To zero its last axis, a robot wrist has a sprung feeler that drops into a notch on the rim of the turning tool flange.
- The part holds the feeler's cartridge on the wrist head, over that rim.
- Datum: the flange's axis, with x measured along it from the wrist centre.
- Cartridge: M12 thread, 10 mm long, pointing at the axis at x = 186. Its shoulder must seat 122 mm from the axis.
- The head can offer a milled, threaded pad anywhere from x = 84 to 130, at a height to suit.
- Below: a fixed flange of 96 mm radius up to x = 164, then the turning rim with its notch, 95 mm. The tool begins at x = 210.
- Feeler force: 50 N at most. Coolant spray.
- 300 a year.

The cartridge has to hang out past the head, so this is a short cantilever whose stiffness decides how well the zero repeats.

I use a straight bar of 6061-T6, 24 mm wide and 12.7 mm thick. That thickness holds the whole 10 mm thread. From the nearer screw to the feeler is 68 mm, and 50 N bends the bar by 0.02 mm, in the feeler's own direction, where it does no harm.

With the upper face at 122 mm the underside lies at 109.3 mm, which clears the fixed flange by 13 mm and the notch by 14. Two M6 screws at x = 96 and 118 keep the bar from turning once they are tight, but they don't set it straight: the play in their 6.6 mm holes lets the feeler stand 2.1 mm to one side, and that puts the zero out by 1.3°. So the flange is first set to its true zero, the bar is swung until the feeler sits at the bottom of the notch, and only then are the screws tightened. The same is due whenever the bar has been off. The rounded end stops at x = 198, 12 mm short of the tool.

A flat bar needs no bending or milling: it is laser-cut from plate with round ends, drilled and tapped. The plate's own faces serve as seats.

The part in CadQuery (millimetres):

```python
"""Gauge bracket. x runs along the flange's axis from the wrist centre; z = 0 is the upper face, 122 mm out from that axis."""

import cadquery as cq

CLEAR = {3: 3.4, 4: 4.5, 5: 5.5, 6: 6.6, 8: 9, 10: 11, 12: 13.5, 16: 17.5, 20: 22, 24: 25}

BRACKET_T = 12.7
BRACKET_W = 24
BRACKET_SCREWS = (96, 118)
A6_GAUGE_X = 186

BRACKET_SPOTS = [(x, 0) for x in BRACKET_SCREWS]

result = (
    cq.Workplane("XY")  # a plate lies under its upper face
    .pushPoints([((BRACKET_SCREWS[0] + A6_GAUGE_X) / 2, 0)])
    .slot2D(A6_GAUGE_X - BRACKET_SCREWS[0] + BRACKET_W, BRACKET_W)
    .extrude(-BRACKET_T)
    .pushPoints(BRACKET_SPOTS)
    .hole(CLEAR[6])
    .pushPoints([(A6_GAUGE_X, 0)])
    .hole(12)  # M12, tapped through
)
```
